Design the cover of a robot's beacon. It closes the housing and is the only piece that joins the beacon to its post.

Datum: the cover's underside, on the post's axis.

- Housing below: 69.5 in diameter. Three M2 threads at radius 16, one straight behind the axis, the others 120° apart. A 1 mm circuit board lies between.
- Post: 5 mm steel tube that ends 10.6 above the datum. A flat on its back, centred at 7.1, is meant for an M3 set screw.
- The beacon must sit at a fixed height and heading, and come off with a hex key.
- People lift the 320 g robot by the beacon: 10 N upward, as far as 16 behind the axis.
- 30 mm is free above.
- Indoor use, vans at 60 °C, 30 a year.

A thin cover cannot grip a post, so the grip gets its own height. On a plate 1.4 thick stands a cone, 20.2 wide at its foot and 12.6 high. It holds a blind socket, 5.3 in diameter and 10.6 deep. The post's end sets the height, and 3.4 of roof remains above it.

A set screw in a bare printed thread would soon strip, so an M3 heat-set insert takes it. The insert needs a square face to enter, which a cone does not offer. An upright pad 8 wide stands behind the cone, 7.65 from the axis.

The lift bends the plate between that pad and the rear screw: 10 × 8.35 = 84 N mm. Over a width of about 17 that is 84 / 5.6 = 15 MPa, which PETG bears, even without the housing's help.

It prints with the cone up. The plate's layers then lie along the bending, and solid walls surround socket and insert.

The model, in FreeCAD:

```python
"""Disc lid."""

import math
import FreeCAD as App
import Part
from FreeCAD import Vector

LEAD_IN = 0.4
M2_CLEAR = 2.4
M3_CLEAR = 3.2
M3_INSERT = 4
M3_INSERT_L = 4
INSERT_LEAD_IN = 0.3
M3_SHOULDER = 1
SOCKET_D = 5.3
SOCKET_DEPTH = 15
COLLAR_Z = 66
COLLAR_BACK = SOCKET_D / 2 + M3_SHOULDER + M3_INSERT_L
MAST_Z, MAST_L = COLLAR_Z - SOCKET_DEPTH, 147
FLATS_AT = (9, 143.5)
DISC_Z, DISC_D, TRAY_H, LID_T = 180.6, 69.5, 6.8, 1.4
CONE_D, CONE_TOP_D, CONE_H, CONE_EDGE_R = 20.2, 11.2, 12.6, 2.5
CONE_PAD_D = 8
LID_SCREW_COUNT, LID_SCREW_R = 3, 16
LID_Z = DISC_Z + TRAY_H


def from_behind(y, z):
    return App.Placement(Vector(0, y, z), App.Rotation(Vector(1, 0, 0), -90))


def polar(radius, count, start):
    turns = [math.radians(start + 360 * k / count) for k in range(count)]
    return [(radius * math.cos(a), radius * math.sin(a)) for a in turns]


LID_SCREWS = polar(LID_SCREW_R, LID_SCREW_COUNT, 90)
SET_SCREW_ZS = [MAST_Z + z for z in FLATS_AT]


def insert_seat(outer, length, relief, depth):
    """The room for a heat-set insert, down from its mouth: lead-in, bore, shoulder and relief."""
    lead_in = Part.makeCone(outer / 2, outer / 2 + INSERT_LEAD_IN, INSERT_LEAD_IN, Vector(0, 0, -INSERT_LEAD_IN))
    bore = Part.makeCylinder(outer / 2, length - INSERT_LEAD_IN, Vector(0, 0, -length))
    shank = Part.makeCylinder(relief / 2, depth - length, Vector(0, 0, -depth))
    return bore.multiFuse([lead_in, shank])


def m3_seat():
    """Its relief runs on into the mast's socket."""
    return insert_seat(M3_INSERT, M3_INSERT_L, M3_CLEAR, COLLAR_BACK)


screw_z = SET_SCREW_ZS[1] - LID_Z

disc = Part.makeCylinder(DISC_D / 2, LID_T)
disc = disc.makeChamfer(LEAD_IN, [e for e in disc.Edges if e.CenterOfMass.z > LID_T - 0.01])

cone = Part.makeCone(CONE_D / 2, CONE_TOP_D / 2, CONE_H, Vector(0, 0, LID_T))
cone = cone.makeFillet(CONE_EDGE_R, [e for e in cone.Edges if e.CenterOfMass.z > LID_T + CONE_H - 0.01])

# an upright pad behind the cone gives the insert a square face
r = CONE_PAD_D / 2
low_left, low_right = Vector(-r, 0, 0), Vector(r, 0, 0)
left, right = Vector(-r, 0, screw_z), Vector(r, 0, screw_z)
outline = Part.Wire([
    Part.LineSegment(low_left, low_right).toShape(),
    Part.LineSegment(low_right, right).toShape(),
    Part.Arc(right, Vector(0, 0, screw_z + r), left).toShape(),
    Part.LineSegment(left, low_left).toShape(),
])
pad = Part.Face(outline).extrude(Vector(0, COLLAR_BACK, 0))

lid = disc.fuse(cone).fuse(pad).removeSplitter()
lid = lid.cut(Part.makeBox(CONE_D, CONE_D, CONE_H, Vector(-CONE_D / 2, COLLAR_BACK, LID_T)))

# blind socket: the disc hangs on the mast's end
lid = lid.cut(Part.makeCylinder(SOCKET_D / 2, MAST_Z + MAST_L - LID_Z))
lid = lid.cut(Part.makeCone(SOCKET_D / 2 + LEAD_IN, SOCKET_D / 2, LEAD_IN))

lid = lid.cut(m3_seat().transformed(from_behind(COLLAR_BACK, screw_z).toMatrix()))
for x, y in LID_SCREWS:
    lid = lid.cut(Part.makeCylinder(M2_CLEAR / 2, LID_T + 2, Vector(x, y, -1)))

result = lid.removeSplitter()
Part.show(result)
```
